Dust and splashed water must stay out of a robot joint (IP54). This part closes the gap between its cast housing and its plastic lid.

- The gap is 2 mm when the lid is screwed down. Hard stops set it, so this part carries no screw force.
- Both rims are round tubes cut by a plane at 25° to the square cut.
- Housing rim: 158 mm across outside, 149 mm inside, measured square to the axis.
- Lid rim: 158 mm outside, 152 mm inside.
- The lid is taken off for repairs and put back; this part should stay with it.
- The housing is painted, and its rim may be uneven by a few tenths of a millimetre.
- It must not show outside.
- Three screws well inside the rim hold the lid, so the closing force must stay low.
- 360 a year.

The gap is fixed but the rims are uneven, so the seal has to be soft and thicker than the gap. I take 3 mm closed-cell foam, as open cells would let the water through: pressed to 2 mm it gives up a third of its height, which follows a few tenths of unevenness and asks little force of the three screws.

A round tube cut at 25° has an elliptical rim, longer by 1 / cos 25° = 1.10 in one direction. The ring is therefore an ellipse, about 173.7 × 157.4 mm outside and 164.4 × 149 mm inside. It lies flat on the sloping rims without being stretched.

Its outer edge stays 0.3 mm inside the housing's surface, so it doesn't stand out. That alone doesn't hide it: as the lid is drawn, nothing covers the gap, and the foam shows in it as a line 2 mm high, which misses the need to stay out of sight. I therefore ask the lid's designer for a lip round the outside of the lid's rim, 1.5 mm thick and 3 mm deep, stepped out from the lid's wall to run 0.5 mm clear of the housing. It covers the gap and laps 1 mm over the housing, and the ring lies 0.8 mm inside it. Only with that lip does the ring stay out of sight. Its inner edge is flush with the housing's wall. Square to the axis it is 4.2 mm wide, of which the lid's thinner rim presses 2.7 mm.

It is cut from sheet by laser, which needs no tool for the ellipse, and glued to the lid so that both come off together.

The part in build123d (millimetres):

```python
"""Large gasket."""

import math
from types import SimpleNamespace
from build123d import *

ELBOW_CLOCKING = 90  # the elbow housing stands a quarter turn round on the upper arm's tube
SEAM_GAP = 1
GASKET_T = 3
BOARD_T = 1.6
HEAD_W = 13


def joint_size(**sizes):
    """A joint's sizes, and the heights of its stack from the branch's axis."""
    j = SimpleNamespace(**sizes)
    j.mouth_z, j.output_z, j.branch_x = SEAM_GAP / 2 - j.seam, -SEAM_GAP / 2 - j.seam, j.branch - SEAM_GAP / 2
    j.spline_z = j.output_z + j.collar - j.recess
    j.race_z = j.spline_z + j.spline_w
    j.brim_z = j.race_z + j.race_w
    j.case_z = j.brim_z + j.brim
    j.ledge_z = j.case_z + j.case_flange
    j.stator_z = j.ledge_z + j.end_room
    j.plate_z = j.stator_z + j.stator_w + j.end_room + 1
    j.brake_z = j.plate_z + 7
    j.head_z = j.brake_z + j.brake_w
    j.shield_z = j.head_z + HEAD_W
    j.board_z = j.brake_z + j.spacer
    j.boss_z = j.board_z + BOARD_T + j.top_spacer
    j.guard_z, j.guard_top, j.guard_seat = j.spline_z - j.web + 1.5, j.shield_z + 4, j.guard_d - 1
    j.front_clip_z, j.front_shoulder = j.spline_z + 4, j.race_z - 1
    j.rear_shoulder, j.rear_clip_z = j.brake_z + 0.5, j.head_z + 3
    return j


LARGE = joint_size(
    name="Large", radius=79, wall=4.5, seam=84, branch=101, branch_r=77, blend=6, window=60, window_z=18,
    rim_z=49, rim_slant=25, top_z=83, top_slant=10, cap_edge=8,
    socket=138, spigot=16, spigot_bore=116, collar=7, recess=2, web=8, band=15, band_stretch=1.2, radial=8, radial_m=6, radial_l=20, cord=2, groove=2.5,
    gear=32, gear_d=142, gear_pcd=132, gear_m=5, gear_l=40, spline_d=110, spline_w=17, output_pcd=100, output_l=35,
    flex_d=82, race_d=118, race_w=21, brim=4, ledge=12, case_d=120, case_flange=5, hub_d=48, end_room=3,
    stator_d=104, stator_bore=62, stator_w=36, shaft_d=25, end_d=23, flats=21.5, shaft_bore=18, bearing="6805", bearing_d=37,
    brake_d=84, brake_w=16, brake_pcd=72, m=4, brake_l=40, spacer_pcd=112, spacer=35, top_spacer=8,
    board_d=124, board_flat=53, board_hole=30, guard_d=16, guard_bore=13, guard_bearing=(21, 23), tube_d=138, tube_collar=8, lap=30, tube_pin=135, tube_twist=-ELBOW_CLOCKING,
    core=3.6, motor_cable=7, motor_plug=47, side_plug=(46, 11), centre_plug=22, plug_peg=(-52.4, -20.8), peg_d=1.8)


def finished(part):
    """The piece, with its half section and its list of holes."""
    piece = part.part
    piece.half_section, piece.bores = getattr(part, "section", None), getattr(part, "bores", [])
    return piece


j = LARGE

stretch = 1 / math.cos(math.radians(j.rim_slant))
with BuildPart() as part:
    with BuildSketch():
        Ellipse((j.radius - 0.3) * stretch, j.radius - 0.3)
        Ellipse((j.radius - j.wall) * stretch, j.radius - j.wall, mode=Mode.SUBTRACT)
    extrude(amount=GASKET_T)

result = finished(part)
```
